The swinging jaw of a grab has two fingers joined by a hollow box. Its back is still open and needs a cover that makes the box stiff in twist.

Positions are from the centre about which the back curves, with angles anticlockwise from level:
- Fingers: flat inner faces 288 mm apart. Their back edges are at least 474 mm from the centre.
- Cross tube: 60 mm diameter, its axis 425 mm out at 141.6°. The cover starts on it.
- A rib midway between the fingers has its back edge at 454.8 mm radius.
- A closing plate meets the cover at 202°.
- The jaw's front plate lies 84 to 104 mm in front.

1,000 kg may hang on one finger, 154 mm off the middle. Stones strike the back. The cover goes on after the rib is welded. 120 a year.

Tube and rib together set the curve: a plate rolled to 455 mm inside radius touches the tube's back and lies on the rib with 0.2 mm to close by clamping. It spans 141° to 203°, so it begins on the tube and ends 1° past the closing plate, which leaves a ledge for the weld.

The load on one finger twists the box with 9.81 × 0.154 = 1.5 kN m. At its shallowest the box encloses about 308 × 93 mm between the middles of its plates, so 8 mm plate sees 1.5 million / (2 × 28,600 × 8) = 3 MPa. Twist would allow far thinner plate. The 8 mm is there for stones.

At that thickness the outer face lies at 463 mm, at least 11 mm inside the fingers' back edges. Those edges take the worst scrapes, and the step holds the weld.

The blank is a 288 mm wide rectangle in S355, laser cut and rolled, without holes.

CAD program (CadQuery, mm):

```python
"""Moving skin. It curves about Z, with Z = 0 midway between the fingers, and starts on +X, which is 141° in the brief."""

import math

import cadquery as cq

MOVING_TUBE = (-107, -146)
SKIN_T = 8
MOVING_TINE_Y = 144
MOVING_BAY = 2 * MOVING_TINE_Y
TUBE_D = 60
MOVING_SKIN, MOVING_SKIN_SPAN = (226, -410), (141, 203)

MOVING_SKIN_R = math.dist(MOVING_SKIN, MOVING_TUBE) + TUBE_D / 2
radius = MOVING_SKIN_R
thickness = SKIN_T
span = MOVING_SKIN_SPAN
width = MOVING_BAY

result = (
    cq.Workplane("XZ")
    .center(0, 0)
    .moveTo(radius + thickness / 2, 0)
    .rect(thickness, width)
    .revolve(span[1] - span[0], (0, 0, 0), (0, 1, 0))
)
```
